- Job: an armoured-looking lid on a toy spider's back, taken off to reach plugs and motor.
- It lies on a domed shell. From the toy's waist (x forward, y left, z up from the floor, mm), the shell's surface, carried on across its opening, crowns at z = 93.5 near x = -60 and falls away on all sides.
- The shell's opening spans about x = -81 to -19 and y = ±29.
- At the rear the shell has two slots, x = -91.3 to -85.3 and 5.4 wide, at y = ±16.5. Its skin is 1.2 thick there.
- In front, at (-14, 0), the shell has a round pocket 8.6 across with its floor at z = 82 and a hole for a 2.3 mm tapping screw. Round the pocket, from x = -14.8 forward and within y = ±9, the skin rises up to 1.6 above the surface described.
- The toy may stand no higher than 110.
- One service screw at most; a child's hand may press on it with 50 N.
- 100,000 a year.

With one screw allowed, the rear must hold itself. Two hooks, 5 wide and 1.6 thick, drop through the slots, and their toes, 2.7 mm long, reach back under the skin with 0.1 of play. The panel tilts in at the rear and swings down. In front, a boss 8.4 across stands in the pocket, with a 4.9 mm well that sinks the screw's head on to a 1.2 mm floor.

The underside follows the shell with 0.05 mm between them, so a pressing hand is carried by the shell around the opening. Five overlapping scales along the spine and a lobe each side give the armoured look; the highest scale reaches z = 97.

The lobes stand 2 to 3 mm above the skin. They are hollowed from below to 1.3 mm, since solid ones would sink as they cool. Their rims end in a blunt land. The first four scales, left solid, would be up to 3.4 mm thick toward their rear edges and sink too, so they are hollowed from below to 1.5 mm there, stopping 1.5 mm short of each rear edge and its cut corners. The lobes' upright walls, up to 3 mm high, lie along the mould's pull and would scrape on it, so they and the walls of the hollows have 1° of draft. It is moulded in ABS, with a parting that follows the dome and steps down over the toes, so no slide is needed.

The model, in FreeCAD:

```python
"""Back panel."""

import math
import FreeCAD as App
import Part
from FreeCAD import Vector

WALL = 1.2
DRAFT, RIB_DRAFT = 1.0, 0.6
LAND = 0.5
PLAY = 0.1  # a side, on moulded running fits
GAP = 0.05  # between shells that lie on each other
CLEAR = 2.5
HEAD_BORE = 4.9
SEAM = 26
ABDOMEN = (-60, 56, 66, 51, 67.5, (2.05, 2), (2.25, 3.05, 2.65), 86)  # x, rear, front, half, high, plan, full, top
LEAN = 0.03  # a dome's draft, as a share of its width
PANEL_THICK, SCALE_THICK = 1.5, 1.1
LOBES = (-60, 56, 67.6, 50, 70.4, *ABDOMEN[5:])  # they stand proud of the dome
LOBE = [(-9, 11.6), (-9, 19), ((-14, 25.5), (-21, 29.5)), (-77, 31.5), ((-85.5, 28), (-91, 21)), (-91, 11.6)]  # at z = 70; the walls lean in from there, and still run into the spine
SCALE_EDGES, SCALE_FRONT, SCALE_RISE, SCALE_CUT, SPINE_HALF = (-29, -44, -59, -74, -88), -16, 2.0, 5.5, 12.5
PANEL_SCREW_X, PANEL_BOSS, PANEL_SEAT, PANEL_WAIST, PANEL_TOP = -14, 8.4, 82, 85.5, 87.5
HOOK_X, HOOK_Y, HOOK_WIDE, HOOK_THICK, HOOK_TOE = LOBE[-1][0] - GAP, 16.5, 5, 1.6, 2.7  # the panel hooks under the dome at the rear
LOBE_HOLLOW = (-74, -24, 14.5, 26)
KEEL_LONG = 8
KEEL_HALF = 2.6


def tan(degrees):
    return math.tan(math.radians(degrees))


def polar(r, degrees):
    return r * math.cos(math.radians(degrees)), r * math.sin(math.radians(degrees))


def both_sides(half):
    """An outline that is symmetric about the X axis, from its left half."""
    return [*half, *((x, -y) for x, y in reversed(half) if y)]


def ring(form, grow, k):
    """A dome's level section at the share k of its height."""
    x, high, plan, full = form[0], form[4], form[5], form[6]
    rear, front, half = ((size + grow) * (1 - LEAN * k) * (1 - k**n) ** (1 / n) for size, n in zip(form[1:4], full))
    z, points = SEAM + k * (high + grow), []
    for i in range(24):
        c, s = polar(1, 15 * i + 7.5)
        reach, n = (front, plan[1]) if c > 0 else (rear, plan[0])
        q = (abs(c) ** n + abs(s) ** n) ** (-1 / n)
        points.append(Vector(x + reach * c * q, half * s * q, z))
    curve = Part.BSplineCurve()
    curve.interpolate(Points=points, PeriodicFlag=True, Parameters=[float(i) for i in range(25)])
    return Part.Wire([curve.toShape()])


def dome(form, grow=0.0):
    """The solid dome, larger all round by grow."""
    n, turns = form[6][2], [polar(1, form[7] * i / 11) for i in range(12)]
    return Part.makeLoft([ring(form, grow, s * (c**n + s**n) ** (-1 / n)) for c, s in turns], True, False, False, 8)


def back_height(x):
    """The height of the dome's skin on the centre line."""
    middle, rear, front, _, rise, _, full, _ = ABDOMEN
    reach, n = (front, full[1]) if x > middle else (rear, full[0])
    low, high = 0, 1
    for _ in range(20):
        k = (low + high) / 2
        low, high = (k, high) if reach * (1 - LEAN * k) * (1 - k**n) ** (1 / n) > abs(x - middle) else (low, k)
    return SEAM + rise * k


def outline(*points):
    """A wire through corner points; a pair of points is an arc through the first to the second."""
    edges, here = [], Vector(*points[0], 0)
    for step in (*points[1:], points[0]):
        arc = isinstance(step[0], tuple)
        there = Vector(*(step[1] if arc else step), 0)
        if (there - here).Length > 1e-6:
            edges.append(Part.Arc(here, Vector(*step[0], 0), there).toShape() if arc else Part.makeLine(here, there))
        here = there
    return Part.Wire(edges)


def rect(x0, x1, y0, y1, r=0):
    if not r:
        return outline((x0, y0), (x1, y0), (x1, y1), (x0, y1))
    m = r * (1 - math.sqrt(0.5))
    return outline(
        (x0 + r, y0),
        (x1 - r, y0), ((x1 - m, y0 + m), (x1, y0 + r)),
        (x1, y1 - r), ((x1 - m, y1 - m), (x1 - r, y1)),
        (x0 + r, y1), ((x0 + m, y1 - m), (x0, y1 - r)),
        (x0, y0 + r), ((x0 + m, y0 + m), (x0 + r, y0)),
    )


def prism(rim, z0, z1, draft):
    """The outline, at z0, drawn out to z1 and narrowing by the draft."""
    end = rim.makeOffset2D(-abs(z1 - z0) * tan(draft), 2)
    return Part.makeLoft([rim.translated(Vector(0, 0, z0)), end.translated(Vector(0, 0, z1))], True, True)


def post(spot, d, z0, z1, draft=0.0):
    """A round post or hole, d across at z0, narrowing by the draft toward z1."""
    base, way, long = Vector(*spot, z0), Vector(0, 0, z1 - z0), abs(z1 - z0)
    if draft:
        return Part.makeCone(d / 2, d / 2 - long * tan(draft), long, base, way)
    return Part.makeCylinder(d / 2, long, base, way)


def scale_body(front, rear, last):
    """A scale before its outline is cut: it rises toward the rear."""
    rows = []
    for x, rise in ((front + 3, 0), ((front + rear) / 2, 0.45), (rear - 1, 1)):
        rise = 0.4 if last else rise * SCALE_RISE
        top, half, sag = back_height(x) + SCALE_THICK + 0.4 + rise, SPINE_HALF + 1, 1.1 + 0.75 * rise
        a, b = Vector(x, -half, 70), Vector(x, half, 70)
        c, d = Vector(x, half, top - sag), Vector(x, -half, top - sag)
        arc = Part.Arc(c, Vector(x, 0, top), d).toShape()
        rows.append(Part.Wire([Part.makeLine(a, b), Part.makeLine(b, c), arc, Part.makeLine(d, a)]))
    return Part.makeLoft(rows, True, False, False, 8)


def scale_plate(front, rear, last):
    """One scale of the spine: it rises toward its rear edge, which has cut corners and a nick."""
    edge = [(front + 2, SPINE_HALF), (rear + SCALE_CUT, SPINE_HALF), (rear, SPINE_HALF - SCALE_CUT), (rear, 2), (rear + 2.5, 0)]
    return scale_body(front, rear, last).common(prism(outline(*both_sides(edge)), 70, 101, RIB_DRAFT / 2))


def scale_hollow(front, rear):
    """Cores a scale's thick rear part from below; PANEL_THICK is left under its top and inside its rear edge."""
    half = [((front + rear) / 2 + 3, 8.5), (rear + SCALE_CUT + 0.6, SPINE_HALF - PANEL_THICK), (rear + PANEL_THICK, SPINE_HALF - SCALE_CUT - 0.6)]
    body = scale_body(front, rear, False).translated(Vector(0, 0, -PANEL_THICK))
    return body.common(prism(outline(*both_sides(half)), 85, 101, DRAFT))


def keel(edge):
    """The spike that points rearward out of a scale's nick, lying on the next scale."""
    front, tip = edge + 3, edge + 3 - KEEL_LONG
    rows = []
    for x, half, rise in ((front, KEEL_HALF, SCALE_RISE), (tip, 0.4, 0.9)):
        skin = back_height(x) + SCALE_THICK
        points = [Vector(x, y, z) for y, z in ((-half, skin - 0.5), (half, skin - 0.5), (half - 0.1, skin + 0.4 + 0.4 * rise), (0, skin + 0.4 + rise), (0.1 - half, skin + 0.4 + 0.4 * rise))]
        rows.append(Part.makePolygon([*points, points[0]]))
    return Part.makeLoft(rows, True, True)


def lobe_hollows():
    x0, x1, y0, y1 = LOBE_HOLLOW
    inside = dome(LOBES, -1.3)
    return [inside.common(prism(rect(x0, x1, *sorted((side * y0, side * y1)), r=3), 75, 100, DRAFT)) for side in (1, -1)]


def hook_toes():
    """In plan, the part of each hook that lies behind the panel."""
    return [prism(rect(HOOK_X - HOOK_TOE, HOOK_X + 0.5, y - HOOK_WIDE / 2, y + HOOK_WIDE / 2), 86, 70, DRAFT) for y in (HOOK_Y, -HOOK_Y)]


def make_hooks():
    lean = 14 * tan(DRAFT)
    inside = dome(ABDOMEN, -WALL - PLAY)
    toes = [toe.common(inside) for toe in hook_toes()]
    side = [(HOOK_X - lean, 72), (HOOK_X + HOOK_THICK - lean, 72), (HOOK_X + HOOK_THICK, 86), (HOOK_X, 86), (HOOK_X - lean, 72)]
    stem = Part.Face(Part.makePolygon([Vector(x, -30, z) for x, z in side])).extrude(Vector(0, 60, 0))
    stems = [stem.common(prism(rect(-100, -80, y - HOOK_WIDE / 2, y + HOOK_WIDE / 2), 86, 70, DRAFT)) for y in (HOOK_Y, -HOOK_Y)]
    hooks = toes[0].fuse([toes[1], *stems]).removeSplitter()
    return hooks.common(dome(ABDOMEN, PANEL_THICK / 2)).cut(dome(ABDOMEN, -2 * WALL - PLAY))


def make_back_panel():
    """The service lid over the board's plugs and the motor: two hooks behind, one screw in front."""
    spot = (PANEL_SCREW_X, 0)
    fronts = [SCALE_FRONT - 1, *(x + SCALE_CUT - 1.5 for x in SCALE_EDGES[:-1])]

    lobe = prism(outline(*LOBE), 70, 100, DRAFT)
    panel = lobe.fuse(lobe.mirror(Vector(0, 0, 0), Vector(0, 1, 0))).common(dome(LOBES))
    for front, edge in zip(fronts, SCALE_EDGES):
        panel = panel.fuse(scale_plate(front, edge, edge == SCALE_EDGES[-1])).removeSplitter()
    panel = panel.fuse([keel(edge) for edge in SCALE_EDGES[:-1]]).removeSplitter()
    panel = panel.cut(dome(ABDOMEN, GAP))

    # makeChamfer measures its first size on the first face that holds the edge, so the underside leads the shell
    underside = max(panel.Faces, key=lambda f: f.Area)
    panel = Part.Solid(Part.Shell([underside, *(f for f in panel.Faces if not f.isSame(underside))]))
    rim = [e for e in underside.Edges if abs(e.CenterOfMass.y) > SPINE_HALF and e.CenterOfMass.x > LOBE[-1][0] + 1]
    panel = panel.makeChamfer(2 * LAND, 1.6 * LAND, rim)  # land under the lobes' rim

    panel = panel.cut([*lobe_hollows(), *(scale_hollow(front, edge) for front, edge in zip(fronts, SCALE_EDGES[:-1]))])  # the last scale is thin enough
    panel = panel.fuse([make_hooks(), *(post(spot, PANEL_BOSS, PANEL_WAIST, z, DRAFT) for z in (PANEL_SEAT, PANEL_TOP))]).removeSplitter()
    return panel.cut([post(spot, HEAD_BORE, PANEL_SEAT + WALL, 95, -DRAFT), post(spot, CLEAR, PANEL_SEAT - 1, 90)])


result = make_back_panel()
Part.show(result)
```
